A trestle's legs need bracing against the cross tubes they carry, because a side press can push the trestle over sideways. This part stiffens that corner, once at each leg.

Datum: the inboard face of the leg's web, level with the underside of the ledge plate on top of the leg. The leg runs 680 mm down from there. Its flanges reach 68 mm inboard, 136 mm apart. The ledge is 10 mm thick and ends 148 mm inboard. Beyond it the underside of a 150 mm wide cross tube lies 10 mm higher and runs on inboard, centred on the leg. Everything is weldable steel.

The push is 29 kN at the top, shared by six legs that may hinge at the floor. 720 a year, painted, indoors.

Each leg takes 29 / 6 = 4.8 kN, which over 0.69 m makes 3.3 kN m at its top. A triangular plate in the plane of the push carries that with very little steel.

The plate is 6 mm S235, laser-cut, and goes straight to welding. It runs 420 mm down the leg's web, where bending is 3.3 million / (6 x 420² / 6) = 19 MPa.

It starts on the web itself, between the flanges, so the weld is on the leg's centre line. The slope begins at the flange tips, 68 mm out, and ends 330 mm further along the tube.

The top edge steps up by 10 mm at 154 mm. That takes it past the ledge's end with 6 mm to spare and up against the tube. The inner end is left 10 mm blunt, since a feather edge would burn away in welding.

The part in CadQuery (millimetres):

```python
"""Cross gusset. It starts at the leg's web, and steps up past the ledge to the cross tube."""

import cadquery as cq

TRESTLE_W = 3390
LEG_H, LEG_WALL = 75, 7
LEG_X = TRESTLE_W / 2 - LEG_H
FRAME_W, FRAME_X = 150, 1540
LEDGE_T = 10
GUSSET_W = 330
GUSSET_H = 420
GUSSET_T = 6

deep = LEG_H - LEG_WALL
step = LEG_X - LEG_WALL - (FRAME_X - FRAME_W / 2) + 6
gusset = (
    cq.Workplane("XY")
    .polyline([
        (0, 0),
        (step, 0),
        (step, LEDGE_T),
        (deep + GUSSET_W, LEDGE_T),
        (deep + GUSSET_W, 0),
        (deep, -GUSSET_H),
        (0, -GUSSET_H),
    ])
    .close()
    .extrude(GUSSET_T)
)

result = gusset
```
